We need an end stop for a linear module's carriage, 4,000 a year. Two work side by side at each end, so each takes half of a 2.6 J impact at 500 mm/s.

Each stands on an end block, centred 16 mm to one side of the screw axis. The block offers two 3.4 mm through holes, 15 mm from the axis sideways and 4 mm above and below it. With the carriage at the end of its stroke, 12.5 mm remain between the moving face and the block. The stop must not touch within the stroke, and hard parts meet 7.3 mm beyond it.

The nut's barrel, 12 mm in radius, passes on the inside. The moving face ends 19 mm from the axis. The guide block passes below, its top 7.5 mm under the axis. Indoor use, some grease.

Each stop has to absorb 1.3 J within a few millimetres and recover. TPU does that, and at this number a simple two-plate mould pays.

The pad is 9 mm long. That leaves 3.5 mm free beyond the stroke and 3.8 mm to squash before hard parts meet. Its section is 6 × 13 mm, or 78 mm². At an effective modulus of about 35 MPa this gives 300 N/mm, and 1.3 J presses it in by 3 mm. The stiffness is an estimate and needs a drop test.

The 6 mm width keeps it between the barrel, 1 mm away, and the edge of the moving face. The 13 mm height ends 1 mm above the guide block. Two 3.7 mm pegs press into the 3.4 mm holes, so it needs no screws and cannot turn. Their ends are chamfered to start easily, and the pad tapers by 0.5° to leave the mould.

CAD program (CadQuery, mm):

```python
"""Bumper. It stands on z = 0, with the screw toward -x."""

import math
import cadquery as cq

LEAD_IN = 0.4
DRAFT = 0.5  # on mouldings
BUMPER_W, BUMPER_H, BUMPER_L, BUMPER_R, BUMPER_Y = 6, 13, 9, 1.5, 16  # a pad on each side of the screw
BUMPER_PEG_D, BUMPER_PEG_L = 3.7, 5
NUT_PCD = 31
NUT_ANGLE = 15


def cross_holes(pcd, angle):
    """Four (y, z) on a circle, at an angle above and below the level."""
    y, z = pcd / 2 * math.cos(math.radians(angle)), pcd / 2 * math.sin(math.radians(angle))
    return [(y, z), (-y, z), (-y, -z), (y, -z)]


NUT_SCREWS = cross_holes(NUT_PCD, NUT_ANGLE)

pad = (
    cq.Workplane("XY")
    .placeSketch(cq.Sketch().rect(BUMPER_W, BUMPER_H).vertices().fillet(BUMPER_R))
    .extrude(BUMPER_L, taper=DRAFT)
)
pegs = (
    cq.Workplane("XY")
    .pushPoints([(y - BUMPER_Y, z) for y, z in NUT_SCREWS if y > 0])
    .circle(BUMPER_PEG_D / 2)
    .extrude(-BUMPER_PEG_L)
)
bumper = pad.union(pegs).faces("<Z").edges().chamfer(LEAD_IN)

result = bumper
```
